This nut turns a screw's rotation into 18.75 mm of travel, and it has to be both end stops itself.

The screw is stainless, M6 × 0.75, and doesn't travel. The nut goes into the end of a sliding sleeve, 14.97 outside and tapped M10 × 1, 13.5 deep. After assembly it is turned to set the stops: its head must be free to stand 0 to 2 mm off the sleeve's end, and then be locked from above.

Count from the lower stop, a ring face of 15.6 to 18.6 in diameter. The upper stop is a ring face at 22.75, from 14 to 19, with a wall of 19 round it. At the top of the travel the screw's plain part, 5.98, comes down to 21.75.

The load is up to 165 N all the time, and about 670 N when the screw is driven against the upper stop with 0.4 N·m, at a friction of 0.15. It is greased, at up to 125 °C. Make 2,000 a year.

The stops are 22.75 apart and the travel is 18.75, so the head is exactly 4 thick. It is 18 across, which clears the 19 wall and overlaps both stop faces. Two flats at 16 take a spanner for setting.

Tin bronze CuSn12 runs well on greased stainless steel. Both threads are turned in one chucking, so the sleeve is pulled along the screw's axis. The M10 × 1 shank is 12 long, with a relief under the head. The M6 thread is 14 long, and 165 N puts less than 1.5 MPa on its flanks.

At the top, the screw's plain part would enter the thread by 1 mm. A counterbore of 6.5, 2 deep, makes room for it.

Two M2.5 holes through the head, 6.1 from the axis, stand over the sleeve's wall. Set screws 4 long press on its end and lock the nut, and never rise above the head's stop face.

CAD program (FreeCAD, mm):

```python
"""Drive nut. Z counts up from the head's underside, which lands on the lower stop; the head's top meets the upper stop."""

import math

import FreeCAD as App
import Part
from FreeCAD import Vector

NUT_D, NUT_AF, NUT_HEAD, NUT_THREAD_D, NUT_SHANK = 18, 16, 4, 10, 12  # M10 x 1
NUT_SINK_D, NUT_SINK_DEPTH = 6.5, 2
SET_D = 2.5
SET_AT = 6.1
RELIEF_W = 2
RELIEF_DEPTH = 0.7
SCREW_D = 6


def circle(part, d, z):
    """The round edge of that diameter at that height."""
    return [
        e for e in part.Edges
        if isinstance(e.Curve, Part.Circle)
        and abs(2 * e.Curve.Radius - d) + abs(e.Curve.Center.z - z) < 0.001
    ]


def relief(d, z):
    """A thread relief in an outside thread, from that height up."""
    outer = Part.makeCylinder(d / 2, RELIEF_W, Vector(0, 0, z))
    inner = Part.makeCylinder(d / 2 - RELIEF_DEPTH, RELIEF_W, Vector(0, 0, z))
    return outer.cut(inner)


# Head: a disc with two flats
y = NUT_AF / 2
x = math.sqrt((NUT_D / 2) ** 2 - y ** 2)
profile = Part.Wire([
    Part.Arc(Vector(x, -y, 0), Vector(NUT_D / 2, 0, 0), Vector(x, y, 0)).toShape(),
    Part.makeLine(Vector(x, y, 0), Vector(-x, y, 0)),
    Part.Arc(Vector(-x, y, 0), Vector(-NUT_D / 2, 0, 0), Vector(-x, -y, 0)).toShape(),
    Part.makeLine(Vector(-x, -y, 0), Vector(x, -y, 0)),
])
head = Part.Face(profile).extrude(Vector(0, 0, NUT_HEAD))

# Shank
shank = Part.makeCylinder(NUT_THREAD_D / 2, NUT_SHANK, Vector(0, 0, -NUT_SHANK))
part = head.fuse(shank).removeSplitter()
part = part.cut(relief(NUT_THREAD_D, -RELIEF_W))
part = part.makeChamfer(RELIEF_DEPTH, circle(part, NUT_THREAD_D, -NUT_SHANK))

# Screw hole with its sink, and the two set holes
part = part.cut(Part.makeCylinder(SCREW_D / 2, NUT_SHANK + NUT_HEAD, Vector(0, 0, -NUT_SHANK)))
part = part.cut(Part.makeCylinder(NUT_SINK_D / 2, NUT_SINK_DEPTH, Vector(0, 0, NUT_HEAD - NUT_SINK_DEPTH)))
for set_x in (SET_AT, -SET_AT):
    part = part.cut(Part.makeCylinder(SET_D / 2, NUT_HEAD, Vector(set_x, 0, 0)))

result = part
Part.show(result)
```
